Design the main body of a small robot's forearm, which carries a pitching wrist at one end and bolts to an elbow at the other; 100 are needed a year. Measured from the pitch axis and the middle plane, the elbow's face lies 280 mm back and takes a 70 mm spigot, six M5 on 88 mm and a 5 mm dowel 44 mm above centre. The wrist is 69 mm wide and its rear end swings on a 96 mm radius. A bearing housing enters from each side, 64 mm in diameter, with a 78 mm flange seated 43 mm from the middle and eight M3 on 71 mm. A 40 mm square motor lies across the body 135 mm back, on a plate held by two M4 at ±35 mm. A belt runs from it to the pitch axis, tensioned from a bracket on two M3. On the other side a valve tray on four M3, and a lead clip and an earth terminal on one M4 each, also seat 43 mm from the middle, and a 3 mm dowel clocks the bearing housing, which holds the wrist's hard stop. The top takes a 93 x 84 mm service plate over an opening, on four M3, and a cable clamp on two M4. Two 16 mm sockets, on four M3 each, and two M12 hose unions go through the rear face. Removable covers close both sides from 55 mm outwards. Wrist, head and parts weigh 5 kg, and the pitch gear peaks at 23 N m. Use is indoors, with rough handling.

The body is a fork, a hollow middle and a flat rear face in one piece, with windows for the motor. At 100 a year that suits a sand casting in A356, milled where things seat and then painted.

General walls are 5 mm. The rear wall is 10 mm, because the elbow's M5 screws thread into it. The fork gap is 74 mm wide, 2.5 mm clear of the wrist on each side, and its 98 mm radius clears the swing by 2 mm.

The cheeks are cast 5 mm thick with pads that are milled level at 43 mm, which gives the M3 and M4 threads 6 mm. Both 64 mm bores are cut on one line from one side, so that the two bearings align. The peak torque puts 23 / 0.0355 / 8 = 81 N on each housing screw.

Side pockets have 2° of draft. A 1 mm land round each cover screw lets metal meet metal while the gasket is squeezed.

The model, in build123d:

```python
"""Forearm."""

import math
from typing import NamedTuple
from build123d import *

LEAD = 0.5  # lead-in chamfer
EDGE_BREAK = 0.3  # on the mouths of the elbow's screw and dowel holes
PLAY = 0.02
DOWEL_FLOAT = 0.6  # a dowel that only clocks a piece goes into a slot so much longer than wide
GASKET = 1
CAST_R = 3  # inside corners of the castings
FOREARM_END, SPIGOT_END, SPIGOT_D, REAR_PCD = 280, 283, 70, 88  # face for the elbow casting
HALF_WIDTH = 70
BEVEL_SIDE, JOINT_SIDE = 57, 54
RIM_LINE = (-49, -32, 44, 60)  # nose, corner x, corner z, half depth: outline at the foot of the bevel
FACE_LINE = (-36, -26.5, 29, 45)  # the same at the flat of the cover
TAPER_END = 165  # the flanks run out level here
CORNER_R, FOREARM_DRAFT = 4, 1
COVER_END, SEAM = 231, 1.5
FORK_SIDE, FORK_R = 37, 98  # the cored cheeks stand 2.5 off the wrist
WALL, RIM, REAR_WALL = 5, 6.5, 10
FLOOR_SIDE, PAD_SIDE = 42, 43  # cast floor and machined pads under the covers
POCKET_DRAFT, POCKET_R, BOSS_R, PAD_MARGIN = 2, 6.5, 6, 1.5
CHAMBER = [(64.5, 41.5), (54, 54.5)]  # room in the rear end: side, half depth
CHEEK_BORE, CHEEK_PCD, HOUSING_FLANGE_D = 64, 71, 78
COVER_SCREWS = [(-43, 0), (86, 49), (86, -49), (200, 52), (200, -52)]
LAND_D = 7.5
MOTOR_X = 135  # belt centres
MOTOR_WINDOW = (110, 160, -29, 29)  # from, to, from, to
TRAY_WINDOW = (108, 221, -36, 36)
MOTOR_SEAT = (103, 208, -44, 44)
TRAY_SEAT, CLIP_SEAT = (149, 224.5, -46.5, 46.5), (69, 87, -39, -9)
EARTH_AT = (157, -40.5)
SERVICE_SEAT_Z = 58.5
SERVICE_PLATE = (131, 224, -42, 42)
SERVICE_OPENING, SERVICE_LEDGE = (139, 211, -34, 34), 3.5
SERVICE_SCREWS = [(x, y) for x in (136, 217) for y in (-37.5, 37.5)]
CLAMP_PAD, CLAMP_PAD_Z = (91, 118, -47, 8), 62
POWER_AT, SIGNAL_AT, UNIONS_AT = (13.5, -9), (-13.5, -9), [(-12, 15), (12, 15)]  # y, z in the rear face
SOCKET_D = 16
SOCKET_SCREW = 10
P_CLIP_AT = (78, 18.5)
SLOT_Y = 35
BRACKET_SCREWS = [(59, -7), (59, 7)]
TRAY_SCREWS = [(x, y) for x in (169, 216) for y in (-41, 41)]
CLAMP_SCREW = (7, 24.5)
UPPER_CLAMP_AT = (104.5, -14.5)
UP, DOWN = (Align.CENTER, Align.CENTER, Align.MIN), (Align.CENTER, Align.CENTER, Align.MAX)
X, Y, Z = Vector(1, 0, 0), Vector(0, 1, 0), Vector(0, 0, 1)
COARSE = {2: 0.4, 2.5: 0.45, 3: 0.5, 4: 0.7, 5: 0.8, 6: 1, 12: 1, 16: 1.5}  # M12 and M16 are fine threads


class Holes(NamedTuple):
    """Like holes. way: where their mouths face. kind: drill, flat (bottom), tap, ream, bore, or slot (for a dowel; it points at the piece's axis along way). seat: a counterbore's size and depth. sink: a countersink's size. spare: pitches drilled under a tap."""
    way: Vector
    at: list
    d: float
    depth: float
    kind: str = "drill"
    through: bool = False
    seat: tuple = ()
    sink: float = 0
    spare: float = 3

    @property
    def core(self):
        return {"tap": self.d - COARSE.get(self.d, 0), "ream": round(self.d - 0.2, 1), "bore": math.floor(self.d) - 0.5}.get(self.kind, self.d)

    @property
    def drilled(self):
        return self.depth + {"tap": self.spare * COARSE.get(self.d, 0), "ream": 0.6}.get(self.kind, 0) * (not self.through)

    def places(self, down=0):
        return [Plane(Vector(p) - self.way * down, z_dir=self.way).location for p in self.at]


def dowel_slots(h):
    mouth = Plane(h.way * h.way.dot(Vector(h.at[0])), z_dir=h.way)
    with BuildSketch() as s:
        for x, y, _ in (mouth.to_local_coords(Vector(p)) for p in h.at):
            with Locations((x, y)):
                SlotCenterToCenter(DOWEL_FLOAT, h.d, rotation=math.degrees(math.atan2(y, x)))
    return mouth * s.sketch


def drill(sets):
    for h in sets:
        if h.kind == "slot":
            extrude(dowel_slots(h), amount=h.depth, dir=-h.way, mode=Mode.SUBTRACT)
            continue
        with Locations(*h.places()):
            Cylinder(h.d / 2, h.depth, align=DOWN, mode=Mode.SUBTRACT)
            if h.drilled > h.depth:
                Cylinder(h.core / 2, h.drilled, align=DOWN, mode=Mode.SUBTRACT)
            if h.seat:
                Cylinder(h.seat[0] / 2, h.seat[1], align=DOWN, mode=Mode.SUBTRACT)
            if h.sink:
                Cone(h.core / 2, h.sink / 2, (h.sink - h.core) / 2, align=DOWN, mode=Mode.SUBTRACT)


def circle(pcd, angles):
    """Places on a bolt circle: at these angles, or so many evenly."""
    angles = [360 * k / angles for k in range(angles)] if isinstance(angles, int) else angles
    return [(pcd / 2 * math.cos(math.radians(a)), pcd / 2 * math.sin(math.radians(a))) for a in angles]


def level(spots, z):
    return [(x, y, z) for x, y in spots]


def upright(spots, y):
    return [(x, y, z) for x, z in spots]


def mirrored(quarter):
    """A closed outline from its first quarter."""
    half = quarter + [(-x, y) for x, y in quarter[::-1] if x]
    return half + [(x, -y) for x, y in half[::-1] if y]


def rounded_box(box, r, grow=0):
    x0, x1, y0, y1 = box
    with BuildSketch() as s:
        with Locations(((x0 + x1) / 2, (y0 + y1) / 2)):
            RectangleRounded(x1 - x0 + 2 * grow, y1 - y0 + 2 * grow, r + grow)
    return s.sketch


def side_plane(side, size):
    """A plane on the near (1) or far (-1) side of the middle."""
    return Plane.XZ.offset(side * size)


def flank(line, end, inset=0):
    """The forearm seen from the side."""
    nose, x, z, half = line[0] + inset, line[1] + 0.5 * inset, line[2] - 0.93 * inset, line[3] - inset
    with BuildSketch() as s:
        with BuildLine():
            ThreePointArc((x, z), (nose, 0), (x, -z))
            for way in (1, -1):
                TangentArc((TAPER_END, way * half), (x, way * z), tangent=(-1, 0))
            Polyline((TAPER_END, half), (end, half), (end, -half), (TAPER_END, -half))
        make_face()
        fillet(s.vertices().sort_by(Axis.X)[:2], CORNER_R)
    return s.sketch


def forearm_skin(end, end_draft=0):
    steps = [(-HALF_WIDTH, FACE_LINE, 0), (-BEVEL_SIDE, RIM_LINE, 0), (0, RIM_LINE, -FOREARM_DRAFT), (BEVEL_SIDE, RIM_LINE, 0), (HALF_WIDTH, FACE_LINE, 0)]
    with BuildPart() as skin:
        loft([side_plane(1, y) * flank(line, end - end_draft * abs(y) / HALF_WIDTH, inset) for y, line, inset in steps], ruled=True)
    return skin.part


def clamp_pad(top):
    x0, x1, y0, y1 = CLAMP_PAD
    low = RIM_LINE[3] - WALL
    with BuildPart() as pad:
        for y, draft in ((y0, 0), (0, FOREARM_DRAFT), (y1, 0)):
            with BuildSketch(Plane.XZ.offset(-y)):
                Polygon((x0 - draft, low), (x1 + draft, low), (x1 + draft, top[0] + top[1] * draft), (x0 - draft, top[0] + top[1] * draft), align=None)
        loft(ruled=True)
    return pad.part


def side_pocket(side, mouth):
    """The cast pocket under a cover, with the bosses for its screws; it is open at the side size mouth."""
    draft = lambda size: (JOINT_SIDE - size) * math.tan(math.radians(POCKET_DRAFT))
    with BuildPart() as pocket:
        loft([side_plane(side, size) * flank(RIM_LINE, COVER_END - RIM + 1 - draft(size), RIM + draft(size)) for size in (FLOOR_SIDE, mouth)], ruled=True)
        fillet(pocket.edges().group_by(Axis.Y)[-1 if side > 0 else 0], CAST_R - 1)
        with Locations(*[Plane((x, -side * FLOOR_SIDE, z), z_dir=-side * Y).location for x, z in COVER_SCREWS]):
            Cone(BOSS_R + draft(FLOOR_SIDE), BOSS_R + draft(mouth), mouth - FLOOR_SIDE, align=UP, mode=Mode.SUBTRACT)
    return pocket.part


def side_seats(side, grow=0):
    """What is milled level under a cover: round the bore, and for the motor plate, or for the valve tray and the leads' clip."""
    with BuildSketch() as s:
        Circle(HOUSING_FLANGE_D / 2 + LEAD + grow)
        for seat in [MOTOR_SEAT] if side > 0 else [TRAY_SEAT, CLIP_SEAT]:
            add(rounded_box(seat, POCKET_R, grow))
    return s.sketch


def fork_room():
    """The cored gap in which the wrist swings."""
    with BuildPart() as room:
        with BuildSketch() as s:
            Polygon((0, -FORK_SIDE), (FORK_R - FOREARM_DRAFT, -FORK_SIDE), (FORK_R, 0), (FORK_R - FOREARM_DRAFT, FORK_SIDE), (0, FORK_SIDE), align=None)
            fillet([v for v in s.vertices() if v.X > 1 and abs(v.Y) > 1], CAST_R)
        revolve(axis=Axis.Y)
    return room.part


def rear_chamber():
    with BuildPart() as chamber:
        with BuildSketch(Plane.YZ.offset(COVER_END + SEAM + WALL)) as s:
            Polygon(*mirrored(CHAMBER), align=None)
            fillet(s.vertices(), WALL)
        extrude(amount=FOREARM_END - REAR_WALL - COVER_END - SEAM - WALL)
        fillet(chamber.edges().group_by(Axis.X)[0] + chamber.edges().group_by(Axis.X)[-1], CAST_R)
    return chamber.part


def forearm_room(past=0):
    """The cored inside, with its two windows."""
    with BuildPart() as room:
        with BuildSketch(Plane.XZ) as s:
            add(flank(RIM_LINE, FOREARM_END - REAR_WALL, WALL))
            Circle(FORK_R + WALL, mode=Mode.SUBTRACT)
            fillet([v for v in s.vertices() if abs(v.X - TAPER_END) > 1 and abs(v.Y) > 1], WALL)
        extrude(amount=FORK_SIDE, both=True)
        fillet([e for e in room.edges() if abs(abs(e.center().Y) - FORK_SIDE) < 0.01], CAST_R)
        add(rear_chamber())
        for side, window in ((1, MOTOR_WINDOW), (-1, TRAY_WINDOW)):
            extrude(side_plane(side, FORK_SIDE) * rounded_box(window, POCKET_R), amount=side * (PAD_SIDE - FORK_SIDE + past))
    return room.part


def lands():
    with BuildSketch() as s:
        with Locations(*COVER_SCREWS):
            Circle(LAND_D / 2)
    return s.sketch


COVER_SIDE = JOINT_SIDE + GASKET
CHEEK_SPOTS, CHEEK_DOWEL = circle(CHEEK_PCD, [22.5 + 45 * k for k in range(8)]), circle(CHEEK_PCD, [0])
SOCKET_SPOTS = [(u * SOCKET_SCREW, v * SOCKET_SCREW) for u in (-1, 1) for v in (-1, 1)]
SOCKET_HOLES = Holes(X, [(SPIGOT_END, y + u, z + v) for y, z in (POWER_AT, SIGNAL_AT) for u, v in SOCKET_SPOTS], 3, 6.5, "tap")
FOREARM_HOLES = [
    Holes(-Y, [(0, -PAD_SIDE, 0)], CHEEK_BORE, 2 * PAD_SIDE, "bore", True),
    *[Holes(-side * Y, upright(COVER_SCREWS, -side * COVER_SIDE), 4, 10, "tap") for side in (1, -1)],
    *[Holes(-side * Y, upright(CHEEK_SPOTS, -side * PAD_SIDE), 3, PAD_SIDE - FORK_SIDE, "tap", True) for side in (1, -1)],
    Holes(-Y, upright([(MOTOR_X, -SLOT_Y), (MOTOR_X, SLOT_Y)], -PAD_SIDE), 4, PAD_SIDE - FORK_SIDE, "tap", True),
    Holes(-Y, upright([(MOTOR_X + x, z) for x, z in BRACKET_SCREWS], -PAD_SIDE), 3, PAD_SIDE - FORK_SIDE, "tap", True),
    Holes(Y, upright(TRAY_SCREWS, PAD_SIDE), 3, PAD_SIDE - FORK_SIDE, "tap", True),
    Holes(Y, upright([EARTH_AT, (P_CLIP_AT[0], -P_CLIP_AT[1])], PAD_SIDE), 4, PAD_SIDE - FORK_SIDE, "tap", True),
    Holes(Y, upright(CHEEK_DOWEL, PAD_SIDE), 3 + PLAY, PAD_SIDE - FORK_SIDE, "slot", True),  # clocks the hard stop
    Holes(Z, level(SERVICE_SCREWS, SERVICE_SEAT_Z), 3, 6, "tap"),
    Holes(Z, [(UPPER_CLAMP_AT[0] + way * CLAMP_SCREW[0], UPPER_CLAMP_AT[1] - CLAMP_SCREW[1], CLAMP_PAD_Z) for way in (-1, 1)], 4, 7, "tap"),
    Holes(X, [(FOREARM_END, y, z) for y, z in circle(REAR_PCD, 6)], 5, REAR_WALL, "tap", True, sink=5 + 2 * EDGE_BREAK),
    Holes(X, [(FOREARM_END, 0, REAR_PCD / 2)], 5, 6, "ream", sink=5 + 2 * EDGE_BREAK),  # for the elbow's dowel
    Holes(X, [(SPIGOT_END, y, z) for y, z in (POWER_AT, SIGNAL_AT)], SOCKET_D, SPIGOT_END - FOREARM_END + REAR_WALL, through=True),
    Holes(X, [(SPIGOT_END, y, z) for y, z in UNIONS_AT], 12, SPIGOT_END - FOREARM_END + REAR_WALL, "tap", True),
]

with BuildPart() as arm:
    add(forearm_skin(FOREARM_END))
    add(clamp_pad((CLAMP_PAD_Z, 0)))
    for side in (1, -1):  # the covers' joint faces, and the pockets under them
        extrude(side_plane(side, JOINT_SIDE) * rounded_box((-FOREARM_END, COVER_END + SEAM, -FORK_R, FORK_R), 1), amount=side * HALF_WIDTH, mode=Mode.SUBTRACT)
        add(side_pocket(side, JOINT_SIDE), mode=Mode.SUBTRACT)
        extrude(side_plane(side, JOINT_SIDE) * lands(), amount=side * GASKET)
        extrude(side_plane(side, FLOOR_SIDE) * side_seats(side, -PAD_MARGIN), amount=side * (PAD_SIDE - FLOOR_SIDE))
        extrude(side_plane(side, PAD_SIDE) * side_seats(side), amount=side * HALF_WIDTH / 4, mode=Mode.SUBTRACT)
    add(fork_room(), mode=Mode.SUBTRACT)
    add(forearm_room(), mode=Mode.SUBTRACT)
    extrude(Plane.XY.offset(SERVICE_SEAT_Z) * rounded_box(SERVICE_PLATE, POCKET_R, LEAD), amount=WALL, mode=Mode.SUBTRACT)
    extrude(Plane.XY.offset(SERVICE_SEAT_Z) * rounded_box(SERVICE_OPENING, POCKET_R, SERVICE_LEDGE), amount=-GASKET, mode=Mode.SUBTRACT)
    extrude(Plane.XY.offset(SERVICE_SEAT_Z) * rounded_box(SERVICE_OPENING, POCKET_R), amount=-2 * WALL, mode=Mode.SUBTRACT)
    with BuildSketch(Plane.YZ.offset(FOREARM_END)):
        Circle((SPIGOT_D - PLAY) / 2)
    extrude(amount=SPIGOT_END - FOREARM_END)
    chamfer(arm.edges().group_by(Axis.X)[-1], LEAD)
    drill([*FOREARM_HOLES, SOCKET_HOLES])

result = arm.part
```
